This plate is the backbone of a solar tracker's moving head; it holds the solar panel and, above it, the light sensors. The datum is the panel's centre, x to the right and y up. The panel, 100 x 103 mm, sits on four 15 mm square foam pads at (±44, ±29), with solder tabs on its back at (±3, -24). Two ears of 2 mm sheet join from behind at x = -43.5 and 31.5, each with 10 mm tenons at y = ±10. A horizontal shade vane at y = 69.5 has 5 mm tenons at x = ±11. An upright vane at x = 0, 25 mm high about the same centre, drops in from above and straddles the plate with its lower half. Four light cells, 5 mm high and 4.3 mm wide across their flats, pass through at (±4.8, 69.5 ± 7.5). Fourteen wires of 1.3 mm need an anchorage near the datum. A hand may push the vanes' tips, 22 mm in front of the plate's mid-plane at y = 82, with 2 N. Indoor use, 2,000 a year.

The vanes and ears are 2 mm sheet that plugs in, so the carrier is one flat plate too: 2 mm plywood, laser-cut, light on the tilt drive.

Behind the panel it is 110 mm wide, 3.5 mm past the pads on each side. A 36 mm neck rises to y = 84.5. A 2 N push acts 32 mm from the lower edge of the lower cell windows, where 26 mm of wood is left: 2 x 32 / (26 x 2² / 6) = 3.7 MPa. Radii of 3 mm ease the root's corners.

A 2.2 mm slot from the top of the neck down to y = 69.5 receives the upright vane. The cells pass through windows of 5 x 5.8 mm. The strip between each upper window and the slot is only 1.2 mm wide and needs care until the vane is glued in.

A 12 mm hole at y = -24 clears the panel's tabs. Two small slots leave a 9.5 mm bridge at the datum, wide enough for a tie over seven wires side by side, in two layers.

The part in CadQuery (millimetres):

```python
"""Carrier."""

import cadquery as cq

PLY = 2
SLOT_PLAY = 0.2  # a slot is this much wider and longer than its tenon, and takes sheet of 1.8 to 2.2; wood glue fills it
SLOT = PLY + SLOT_PLAY
LEAD_IN = 0.4  # on each side of the mouth of the upright vane's slot
CORNER_R = 3
SPLINE_TOP = 13
HORN_T = 1.5
HORN_TOP = SPLINE_TOP + HORN_T
UPRIGHT_GAP = 56
CARRIER_W, CARRIER_LOW, CARRIER_HIGH = 110, -43, 45.5
NECK_W, NECK_TOP = 36, 84.5
EAR_TENON = 10
EAR_TENON_AT = 10
BUSH_FLANGE_T = 0.5
HORN_EAR_X = -UPRIGHT_GAP / 2 - HORN_TOP - PLY
PIVOT_EAR_X = UPRIGHT_GAP / 2 + PLY + BUSH_FLANGE_T
WIRE_HOLE_D, WIRE_HOLE_AT = 12, (0, -24)
RELIEF_AT, RELIEF_BRIDGE, RELIEF_SLOT = (0, 0), 9.5, 3  # one tie, where both axes move it least, takes the pull of all the head's wires off tabs and plugs
SHADE_Z = 69.5
VANE_TENON, CROSS_TENON_AT = 5, 11
EYE_W, EYE_H, EYE_X, EYE_Z = 5, 5.8, 4.8, 7.5
RISING = (True, False, False)
EYES = [(sx * EYE_X, SHADE_Z + sz * EYE_Z) for sx in (1, -1) for sz in (1, -1)]


def halving(depth):
    """A slot for one sheet, rising from a flared mouth on the x axis."""
    half, mouth = SLOT / 2, SLOT / 2 + LEAD_IN
    return (
        cq.Workplane("XY")
        .polyline([(-mouth, 0), (mouth, 0), (half, LEAD_IN), (half, depth), (-half, depth), (-half, LEAD_IN)])
        .close()
        .extrude(PLY)
    )


slot = halving(NECK_TOP - SHADE_Z)
low = (0, CARRIER_LOW, 0)
neck = cq.Workplane("XY", origin=low).box(NECK_W, NECK_TOP - CARRIER_LOW, PLY, centered=RISING)
ears = [(x + PLY / 2, sy * EAR_TENON_AT) for x in (HORN_EAR_X, PIVOT_EAR_X) for sy in (1, -1)]
reliefs = [(RELIEF_AT[0] + sx * (RELIEF_BRIDGE + PLY) / 2, RELIEF_AT[1]) for sx in (1, -1)]

carrier = (
    cq.Workplane("XY", origin=low)
    .box(CARRIER_W, CARRIER_HIGH - CARRIER_LOW, PLY, centered=RISING)
    .union(neck)
    .edges("|Z")
    .fillet(CORNER_R)
    .cut(slot.rotate((0, 0, 0), (0, 0, 1), 180).translate((0, NECK_TOP, 0)))
    .faces(">Z")
    .workplane(origin=(0, 0, PLY))
    .pushPoints(ears)
    .rect(SLOT, EAR_TENON + SLOT_PLAY)
    .cutThruAll()
    .pushPoints([(-CROSS_TENON_AT, SHADE_Z), (CROSS_TENON_AT, SHADE_Z)])
    .rect(VANE_TENON + SLOT_PLAY, SLOT)
    .cutThruAll()
    .pushPoints(EYES)
    .rect(EYE_W, EYE_H)
    .cutThruAll()
    .pushPoints(reliefs)
    .rect(PLY, RELIEF_SLOT)
    .cutThruAll()
    .pushPoints([WIRE_HOLE_AT])
    .hole(WIRE_HOLE_D)
)

result = carrier
```
